This sheet builds up one tooth, a twelfth of a servo motor's stator, which is wound by itself before the twelve close into a ring. The ring is 76 mm outside, where a housing is shrunk on, 50.2 mm in the bore and 35 mm long; a ten-pole rotor turns inside at 3000 rpm, 6000 at most. Each tooth carries 51 turns of wire, 0.72 mm over the enamel, on 0.2 mm film. At both ends of the stack sits an insulator with a 1.5 mm peg, 35.6 mm from the motor's axis, and two prongs 10.86 mm apart that straddle the tooth's tip. The segments must hold each other in the ring before potting, and the sheets must hold together for winding. A year's motors, 100,000, need 1.2 million such teeth.

Ten poles at 3000 rpm reverse the flux at 250 Hz, so I take thin, low-loss sheet: M270-35A, 0.35 mm, 100 to a stack. A progressive die is the only sensible way to make 120 million a year.

The tooth is 6.6 mm wide. Its flux splits both ways into the yoke, which is 3.2 mm thick at the joints, close to half a tooth. At an estimated 1.58 T in the tooth, the yoke sees 1.58 × 3.3/3.2 = 1.63 T. A flat slot floor lets the wire lie in straight layers of nine, and the corners are rounded by 0.5 mm for the film.

One yoke edge has a round rib of 0.68 mm radius, the other a groove of 0.7. The groove's mouth is narrower than the rib, so neighbours part only along the shaft.

Two half-sheared studs, 1.2 mm across, press each sheet into the next inside the die. If every sheet had them, each stack would lock to the next stack too. So one sheet in each hundred, at the end where the studs would stand out, has two 1.2 mm holes right through instead; they still grip its neighbour's studs, which are 0.02 mm larger. The program draws this one as `end_sheet`, and the other ninety-nine as `result`. A 1.6 mm hole takes the insulator's peg.

CAD program (CadQuery, mm):

```python
"""Stator lamination."""

import math
import cadquery as cq

SLOTS = 12
SHEET = 0.35
STATOR_OD = 76
STATOR_BORE = 50.2
YOKE_Y, TOOTH_W, SHOE_Y, SHOE_W, SLOT_R = 33.6, 6.6, 26.1, 10.8, 0.5
SECTOR = 180 / SLOTS
JOINT_AT, JOINT_R, JOINT_OUT = 36.4, 0.7, 0.4  # rib and groove between two yokes: necked, so that they part only along the shaft
PEG_Y, PEG_HOLE = 35.6, 1.6
LOCK_D, LOCK_H, LOCK_GRIP, STATOR_LOCKS = 1.2, 0.2, 0.02, [(0, 27.8), (0, 32.2)]  # half-sheared studs that interlock the sheets


def polar(radius, degrees):
    return radius * math.cos(math.radians(degrees)), radius * math.sin(math.radians(degrees))


def joint(degrees, radius):
    return (
        cq.Workplane("XY")
        .transformed(rotate=(0, 0, degrees))
        .center(-JOINT_OUT, JOINT_AT)
        .circle(radius)
        .extrude(SHEET)
    )


def stator_outline():
    yoke = (
        cq.Workplane("XY")
        .polyline([(0, 0), polar(STATOR_OD, 90 - SECTOR), polar(STATOR_OD, 90 + SECTOR)])
        .close()
        .extrude(SHEET)
        .intersect(cq.Workplane("XY").circle(STATOR_OD / 2).extrude(SHEET))
        .cut(cq.Workplane("XY").rect(STATOR_OD, 2 * YOKE_Y).extrude(SHEET))
    )
    tooth = cq.Workplane("XY").center(0, YOKE_Y / 2).rect(TOOTH_W, YOKE_Y).extrude(SHEET)
    shoe = cq.Workplane("XY").center(0, SHOE_Y / 2).rect(SHOE_W, SHOE_Y).extrude(SHEET)
    segment = (
        yoke.union(tooth)
        .union(shoe)
        .cut(cq.Workplane("XY").circle(STATOR_BORE / 2).extrude(SHEET))
        .edges("|Z")
        .filter(lambda e: abs(e.Center().x) < SHOE_W / 2 + 0.1)
        .fillet(SLOT_R)
    )
    return (
        segment.union(joint(SECTOR, JOINT_R - 0.02))
        .cut(joint(-SECTOR, JOINT_R))
        .cut(cq.Workplane("XY").center(0, PEG_Y).circle(PEG_HOLE / 2).extrude(SHEET))
    )


sockets = cq.Workplane("XY").pushPoints(STATOR_LOCKS).circle(LOCK_D / 2).extrude(LOCK_H)
studs = (
    cq.Workplane("XY")
    .workplane(offset=SHEET)
    .pushPoints(STATOR_LOCKS)
    .circle((LOCK_D + LOCK_GRIP) / 2)
    .extrude(LOCK_H)
)

result = stator_outline().cut(sockets).union(studs)
```
